- Close the underside of a robot's base, which holds a motor and live wiring, during transport and on open-framed stands.
- The base has a round recess, 180 mm across and 4.5 mm deep, measured from the plane it stands on. Datum: its centre, with forward as 0°.
- Six M4 threads lie on a 166 mm circle, at 45°, 100° and 155° to both sides.
- Nothing may stand below the plane of the feet.
- A motor ends 1.5 mm above the recess's ceiling.
- The arm is lifted by hand, so grams count. Indoors, floors may be damp.
- 1,500 robots a year, one each.

Between the motor above and the stand below there is only the recess's 4.5 mm, and the screw heads need part of it. An M4 button head is 2.2 mm high, which leaves 2.3 for the cover. I take 1.9 mm sheet: with the heads that makes 4.1 mm, so they stay 0.4 mm clear of the stand.

A plain disc of 178 mm drops into the recess with 1 mm all round. It needs no bends or ribs, as it only keeps out hands and dirt. Six 4.5 mm holes match the threads.

In 6061 the disc weighs 128 g; in steel it would be 370 g. Aluminium doesn't rust on damp floors. Laser cutting gives outline and holes in one go, and tumbling takes the burr off an edge that people handle.

CAD program (FreeCAD, mm):

```python
"""Bottom cover."""

import FreeCAD as App
import Part
from FreeCAD import Vector
from math import cos, radians, sin

SIDES = (-1, 1)
CLEAR = {2.5: 2.9, 3: 3.4, 4: 4.5, 5: 5.5, 6: 6.6}
STEEL_SHEET = 1.9
SOLE_D = 180
SOLE_CIRCLE = 166


def polar(radius, angle):
    return radius * cos(radians(angle)), radius * sin(radians(angle))


SOLE_SCREWS = [polar(SOLE_CIRCLE / 2, s * angle) for angle in (45, 100, 155) for s in SIDES]


def bottom_cover():
    cover = Part.makeCylinder(SOLE_D / 2 - 1, STEEL_SHEET)
    holes = [Part.makeCylinder(CLEAR[4] / 2, STEEL_SHEET + 2, Vector(x, y, -1)) for x, y in SOLE_SCREWS]
    return cover.cut(holes)


result = bottom_cover()
Part.show(result)
```
